Ahead of each roller block on a gantry, this pad spreads oil on a flat steel rail and keeps dust off the rollers. Origin: the rail's outer top edge, y outward, z up. The pad must touch the top and the outer side of rails 24.5 and 18.2 mm thick. On the thinner rail, screw heads start at y = -37. The pad is clamped between the block's end face and a steel scraper plate by two M6 screws at y = -22 and -4, z = 12, and oil enters through the plate at y = -13, z = 26. The rail moves past at up to 1.2 m/s. Half of the blocks have no side rollers and can drift 3 mm across their rail. Eighty a year, all alike.

Oil has to soak through the pad and reach the steel, so it is wool felt, 8 mm thick.

Its shape is an angle round the rail's outer top corner. Both inner edges are cut 0.3 mm past the rail's faces, so the felt presses lightly on top and side. On the blocks without side rollers this fails at the side: a drift of 3 mm outward leaves the felt 2.7 mm off the rail there, and 3 mm inward presses the rail 3.3 mm into it, which wears it sooner. No roller runs on the rail's side at those blocks, and the top stays oiled, but the pad must touch the side there too, so as drawn it misses that need. The side edge must be cut 3.3 mm past the rail's face instead of 0.3 mm, on every pad, as all are alike. It then still presses 0.3 mm after a drift of 3 mm outward, and 3.3 mm all the time on blocks with side rollers. A drift of 3 mm inward squeezes the side leg by 6.3 of its 13.3 mm; a trial on one such block must show that the felt springs back from that. Along the top it reaches in to y = -30, which stays 7 mm clear of the screw heads, or 4 mm where a block has drifted 3 mm inward. Down the side it ends at z = -16, above the underside of the thinner rail, so one pad fits both.

Upward it goes to z = 34, which covers the oil inlet. Oil sinks from there through the felt to the rail. Two 7 mm holes pass the clamping screws.

The outline is cut by laser straight from sheet, which needs no die. A worn pad is changed by taking out the two screws.

The model, in OpenSCAD:

```openscad
// Wiper felt, drawn flat: x is the brief's y (outward), y is its z (up), and the thickness along the rail is z.

$fn = 96;

clear_m6 = 7;  // hole that passes an M6 screw; the coarse series of ISO 273

wiper_y = [-30, 10];
wiper_z = [-16, 34];
wiper_screws = [for (x = [-22, -4]) [x, 12]];
felt_t = 8;
felt_press = 0.3;

eps = 0.01;

// An angle round the rail's outer top edge.
module wiper_outline(gap, side_gap) {
    inner = wiper_y[0];
    outer = wiper_y[1];
    low = wiper_z[0];
    top = wiper_z[1];
    polygon([
        [inner, gap], [side_gap, gap], [side_gap, low],
        [outer, low], [outer, top], [inner, top]
    ]);
}

difference() {
    linear_extrude(felt_t)
        wiper_outline(-felt_press, -felt_press);

    for (p = wiper_screws)
        translate([p[0], p[1], -eps])
            cylinder(d = clear_m6, h = felt_t + 2 * eps);
}
```
